The tray is the underside of a small solar module that a child tilts toward the sun. Origin over the tilt pivot, z = 0 on the joint with the frame above, x toward the rounded nose; mm.

- Frame: outline x −25 to 28, 35 wide, corners R15.5 at the nose and R11 at the heel. Pins Ø1.4 × 1.9 point down at (21.75, ±6) and (−11, ±15.65).
- Solar panel: 33.7 × 27.5, centred at x 3, underside at z −1.2, on two foam pads 6.5 square and 1.0 thick at x −10.3 and 12.
- Terminal springs: Ø4.2, from the panel's edge at x −13.85 to −22.25, axes at y ±7.2, z −1.0. The bared ends of Ø1.1 wires are pushed in from the sides at x −18.2 to −16.2, with 3 N; the panel's solder joints mustn't feel it.
- Tilting link: a 4.4 wide jaw, 5.2 high, that grips a Ø2.4 bar at x 0, z −5.2.

Module mass 7 g. Make 300,000 a year.

Springs need depth and the panel doesn't, so the tray is 5.4 mm deep at the heel and ramps up to 3.3 mm toward the nose. It is moulded in ABS with 1.1 mm walls.

A channel 4.7 mm wide runs along the underside from the heel, and the Ø2.4 pivot bar crosses it between two rails. A window above the bar lets the mould's core form its top, so no slide is needed. It also clears the link's jaw, which stands 2.6 mm over the bar's axis, where the roof would leave 1.9 mm. The channel's roof and the shallow floor both lie at z −2.2, which puts the two pads level.

Each spring rests in two notched ribs, one on either side of the wire slit. They take the push of a wire before it reaches the solder. The notches have a 2.2 mm radius, 0.1 mm more than the spring.

Four bosses with faceted holes take the frame's pins. The same bosses locate the panel on three sides and the spring ribs on the fourth, with 0.3 mm of room.

The part in CadQuery (millimetres):

```python
"""Tray."""

import math
import cadquery as cq

WALL = 1.1
DRAFT = 0.6
FACET_TIGHT, FACET_PLAY = 0.04, 0.01  # of a socket's facets: 13 N on a pin
PLAY = 0.2  # running fits
LEAD_IN = 0.3
PIN_D, PIN_L, PIN_BOSS_D = 1.4, 2.0, 3.2  # the frame's pins, which are 0.1 shorter than PIN_L, and the bosses that take them
PIVOT_D = 2.4  # bars that the link's jaws grip
SPRING_D = 4.2
MODULE_X, MODULE_W, NOSE_R, HEEL_R = (-25, 28), 35, 15.5, 11
WINDOW_X = (-12.8, 18.8)
TRAY_DEEP, TRAY_SHALLOW, TRAY_RAMP_X, TRAY_ROUND = 5.4, 3.3, (2, 8), 4.5
CHANNEL_W, TRAY_PIVOT_Z, PIVOT_WINDOW = 4.7, -5.2, 6.8
PANEL_L = 33.7
PANEL_W = 27.5
PANEL_X = sum(WINDOW_X) / 2
PANEL_PLAY = 0.3
TERMINAL_Y, TERMINAL_Z, MODULE_SLIT_X, MODULE_SLIT_Y = 7.2, -1.0, (-18.2, -16.2), 4.5
PANEL_ROOM_X, PANEL_ROOM_Y = (PANEL_X - PANEL_L / 2 - PANEL_PLAY, PANEL_X + PANEL_L / 2 + PANEL_PLAY), PANEL_W / 2 + PANEL_PLAY
FRAME_PINS = [(x, side * y) for x, y in ((PANEL_ROOM_X[1] + PIN_BOSS_D / 2, 6.0), (-11, PANEL_ROOM_Y + PIN_BOSS_D / 2)) for side in (1, -1)]  # their bosses locate the panel
SADDLE_X = [(PANEL_ROOM_X[0] - 1, PANEL_ROOM_X[0]), (-20.6, -19.6)]  # a spring lies in a saddle on each side of its slit
SIDES = (1, -1)


def about(middle, size):
    return middle - size / 2, middle + size / 2


def on_side(side, span):
    return side * span[0], side * span[1]


def level(x, y, z):
    """A workplane at the first height of z that looks toward the second."""
    return cq.Workplane(cq.Plane((x, y, z[0]), (1, 0, 0), (0, 0, 1 if z[1] > z[0] else -1)))


def block(x, y, z, draft=0.0):
    """A rectangle over the spans x and y, raised from z[0] to z[1]; draft narrows it on the way, or widens it if negative."""
    length, width, height = abs(x[1] - x[0]), abs(y[1] - y[0]), abs(z[1] - z[0])
    if draft < 0:
        more = 2 * height * math.tan(math.radians(-draft))
        length, width, z = length + more, width + more, z[::-1]
    return level(sum(x) / 2, sum(y) / 2, z).rect(length, width).extrude(height, taper=abs(draft))


def post(x, y, z, d, draft=0.0, tip=0.0):
    """An upright pin or boss from z[0] to z[1], with a chamfer of tip at its top."""
    end = d / 2 - abs(z[1] - z[0]) * math.tan(math.radians(draft))
    top = [(end, z[1] - tip), (end - tip, z[1])] if tip else [(end, z[1])]
    return (
        cq.Workplane("XZ", origin=(x, y, 0))
        .polyline([(0, z[0]), (d / 2, z[0]), *top, (0, z[1])])
        .close()
        .revolve(360, (0, 0, 0), (0, 1, 0))
    )


def grip_socket(x, y, z, d, flats=3, lead=0.2):
    """A faceted hole for a round pin of d, from its mouth at z[0] to z[1]. Only every third facet touches: the wall bends between these, so it grips lightly and springs back."""
    depth = z[1] - z[0]
    end = d + 2 * FACET_PLAY
    mouth = end + 2 * abs(depth) * math.tan(math.radians(DRAFT))
    over_corners = 1 / math.cos(math.pi / (3 * flats))
    bore = (
        cq.Workplane("XY", origin=(x, y, z[0]))
        .polygon(3 * flats, mouth * over_corners)
        .workplane(offset=depth)
        .polygon(3 * flats, end * over_corners)
        .loft(ruled=True)
    )
    grip = (
        cq.Workplane("XY", origin=(x, y, z[0]))
        .polygon(flats, (d - FACET_TIGHT) / math.cos(math.pi / flats))
        .extrude(depth)
    )
    funnel = post(x, y, (z[0], z[0] + math.copysign(lead + d / 10, depth)), d + 2 * lead, 45)
    return bore.intersect(grip).union(funnel)


def side_profile(points, y):
    """A polygon of (x, z), drawn out over the span y."""
    return cq.Workplane("XZ", origin=(0, max(y), 0)).polyline(points).close().extrude(abs(y[1] - y[0]))


POCKET_R = (SPRING_D + PLAY) / 2


def tub(inset=0.0):
    """The tray's outside, or that taken in by inset: deep under the terminals, shallow toward the nose."""
    body = (
        cq.Workplane("XY", origin=(sum(MODULE_X) / 2, 0, 0))
        .rect(MODULE_X[1] - MODULE_X[0] - 2 * inset, MODULE_W - 2 * inset)
        .extrude(inset - TRAY_DEEP)
        .edges("|Z and >X").fillet(NOSE_R - inset)
        .edges("|Z and <X").fillet(HEEL_R - inset)
        .faces("<Z").edges().fillet(TRAY_ROUND - inset)
    )
    (start, end), step = TRAY_RAMP_X, TRAY_DEEP - TRAY_SHALLOW
    return body.cut(
        side_profile([(2 * start - end, inset - TRAY_DEEP - step), (end, inset - TRAY_SHALLOW), (30, inset - TRAY_SHALLOW), (30, -9)], about(0, 40))
    )


def saddle(x, side):
    """A rib over the span x on one side of the channel, notched for a terminal spring. A chamfer on its top edge leads the panel in."""
    rib = (
        block(x, on_side(side, (CHANNEL_W / 2 + 0.5, TERMINAL_Y + POCKET_R + WALL)), (-6, 0), DRAFT)
        .faces(">Z").edges(">X").chamfer(LEAD_IN)
    )
    notch = (
        cq.Workplane("YZ", origin=(x[0] - 1, side * TERMINAL_Y, TERMINAL_Z + POCKET_R - SPRING_D / 2))
        .moveTo(-POCKET_R, SPRING_D)
        .lineTo(-POCKET_R, 0)
        .threePointArc((0, -POCKET_R), (POCKET_R, 0))
        .lineTo(POCKET_R, SPRING_D)
        .close()
        .extrude(x[1] - x[0] + 2)
    )
    return rib.cut(notch)


rail = CHANNEL_W / 2 + WALL
room = tub(WALL)
room = room.cut(block((-30, TRAY_RAMP_X[1] + 1), about(0, 2 * rail), (WALL - TRAY_SHALLOW, -6)))  # the channel's roof carries the pad nearer the heel
for x, y in FRAME_PINS:
    room = room.cut(post(x, y, (-6, 0), PIN_BOSS_D, DRAFT, tip=LEAD_IN))
for x in SADDLE_X:
    for side in SIDES:
        room = room.cut(saddle(x, side))

tray = tub().cut(room)
low, high = -TRAY_DEEP - 0.5, -TRAY_SHALLOW - 0.5
for side in SIDES:
    tray = tray.union(
        side_profile([(-21, 0.5 - TRAY_DEEP), (-20, low), (-3.5, low), (-1.5, -7.2), (1.5, -7.2), (TRAY_RAMP_X[1] + 1, high), (22, high),
                      (23, 0.5 - TRAY_SHALLOW), (TRAY_RAMP_X[1] - 1, 0.5 - TRAY_SHALLOW)], on_side(side, (CHANNEL_W / 2, rail - 0.1)))
    )
    tray = tray.union(
        side_profile([(-7, 0.5 - TRAY_DEEP), (-6, low), (TRAY_RAMP_X[0], low), (TRAY_RAMP_X[1], high), (20, high), (21, 0.5 - TRAY_SHALLOW),
                      (TRAY_RAMP_X[1], 0.5 - TRAY_SHALLOW), (TRAY_RAMP_X[0], 0.5 - TRAY_DEEP)], about(side * 7.15, 0.9))
    )  # bead between the slots
tray = tray.cut(block((-30, TRAY_RAMP_X[1] + 1), about(0, CHANNEL_W), (-TRAY_SHALLOW, -8)))
tray = tray.cut(block(about(0, 2 * PIVOT_WINDOW), about(0, CHANNEL_W), (0, -8)))
tray = tray.union(
    cq.Workplane("XZ", origin=(0, rail - 0.5, TRAY_PIVOT_Z)).circle(PIVOT_D / 2).extrude(2 * (rail - 0.5))
)

# slots in the floor
slots = (
    cq.Workplane("XY")
    .pushPoints([(12, 0)]).slot2D(7, 2.6)
    .pushPoints([(-20, 0)]).slot2D(4.6, 3.4)
    .pushPoints([(-10, 0)]).circle(1.7)
    .pushPoints([(6.5, side * 5.6) for side in SIDES]).rect(25, 1.6)
    .pushPoints([(5.5, side * 9.4) for side in SIDES]).rect(23, 3)
    .pushPoints([(-9, side * 8.5) for side in SIDES]).rect(2.2, 8)
    .extrude(-8)
)
tray = tray.cut(slots)
for side in SIDES:
    tray = tray.cut(block(MODULE_SLIT_X, on_side(side, (MODULE_SLIT_Y, MODULE_W)), (0, -8), -DRAFT))
for x, y in FRAME_PINS:
    tray = tray.cut(grip_socket(x, y, (0, -PIN_L - 0.1), PIN_D))

result = tray
```
